Please design the motor pinion for a robot's elbow; 250 a year.

Distances count from the motor's mounting face along its shaft. The shaft is 16 mm across and ends at 37 mm. A collar on it at 4 mm is the stop for your gear. It carries a 5 mm wide key, 20 mm long, from 13 to 33 mm, and an M6 thread in its end for a screw with a washer 22 mm across.

The mating wheel has 88 straight teeth of module 1.5 and 20° pressure angle. It stands between 22 and 36 mm, with its axis 82.5 mm from the motor's. The motor is fitted with the pinion already on it, through a 42 mm bore.

It gives 6 N m steadily and 18 N m in bursts, both ways, at up to 4950 rpm, in grease. The elbow's accuracy suffers from play, so keep the backlash near 0.1 mm.

The centre distance leaves 22 teeth: 2 × 82.5 / 1.5 − 88. The tip diameter is 36 mm, which passes the 42 mm bore with 3 mm to spare all round.

The teeth are 17 mm wide and overlap the wheel by 1.5 mm at each side, so small errors along the shaft cost no contact. At 18 N m the tooth force is 18 / 0.0165 = 1.09 kN. On the wheel's 14 mm that bends the teeth with about 160 MPa, which case-hardened 16MnCr5 takes in both directions.

A 27 mm hub reaches back to the collar. The whole gear is 33.5 mm long and ends 0.5 mm past the shaft, so the washer clamps the gear and not the shaft's end. Over the keyway 3.2 mm of hub remain.

The blank is turned, broached and hobbed, then hardened. The bore is ground and the flanks honed, thinned by 0.06 mm as this gear's share of the backlash.

The part in CadQuery (millimetres):

```python
"""J3 pinion."""

import math
import cadquery as cq

# A keyed spur gear. Its hub's end lies on z = 0, its teeth toward -z.
MODULE = 1.5
TEETH = 22
WIDTH = 17
LENGTH = 33.5
HUB_D = 27
BORE = 16
KEY = 5
KEYWAY = 2.3  # DIN 6885: depth in hub
LEAD_IN = 0.5
BACKLASH = 0.04  # modules off the honed teeth of each spur gear


def polar(r, angle):
    return r * math.cos(math.radians(angle)), r * math.sin(math.radians(angle))


def half_tooth(module, teeth, r, backlash):
    """Half the angle that a 20 degree involute tooth spans at a radius."""
    pitch = module * teeth / 2
    base = pitch * math.cos(math.radians(20))
    at_pitch, at_r = (math.acos(min(base / radius, 1)) for radius in (pitch, r))
    return math.degrees((math.pi * module / 2 - backlash) / (2 * pitch) + math.tan(at_pitch) - at_pitch - math.tan(at_r) + at_r)


tip_d = MODULE * (TEETH + 2)

hub = (
    cq.Workplane("XY")
    .circle(HUB_D / 2)
    .extrude(-(LENGTH - WIDTH))
    .faces(">Z")
    .edges()
    .chamfer(LEAD_IN)
)
bore = cq.Workplane("XY").circle(BORE / 2).extrude(-LENGTH)

piece = (
    cq.Workplane("XY", origin=(0, 0, -LENGTH))
    .circle(tip_d / 2)
    .extrude(WIDTH)
    .edges("%CIRCLE")
    .chamfer(LEAD_IN)
    .union(hub)
    .cut(bore)
    .edges("%CIRCLE")
    .edges(cq.selectors.RadiusNthSelector(0))
    .chamfer(LEAD_IN)
)

# The gaps between the gear's teeth
pitch, step = MODULE * TEETH / 2, 360 / TEETH
root, tip = pitch - 1.25 * MODULE, pitch + 1.1 * MODULE
foot = max(pitch * math.cos(math.radians(20)), root + 0.2 * MODULE)
flank = [polar(r, step / 2 - half_tooth(MODULE, TEETH, r, BACKLASH * MODULE)) for r in (root, foot, pitch, tip)]
opposite = [(x, -y) for x, y in flank]

gap = (
    cq.Workplane("XY", origin=(0, 0, -LENGTH))
    .moveTo(*flank[0])
    .lineTo(*flank[1])
    .threePointArc(flank[2], flank[3])
    .lineTo(tip + 1, 0)
    .lineTo(*opposite[3])
    .threePointArc(opposite[2], opposite[1])
    .lineTo(*opposite[0])
    .close()
    .extrude(WIDTH)
)
for k in range(TEETH):
    piece = piece.cut(gap.rotate((0, 0, 0), (0, 0, 1), (k + 0.5) * step))

keyway = cq.Workplane("XY", origin=(0, 0, -LENGTH)).box(
    BORE / 2 + KEYWAY, KEY, LENGTH, centered=(False, True, False)
)

result = piece.cut(keyway)
```
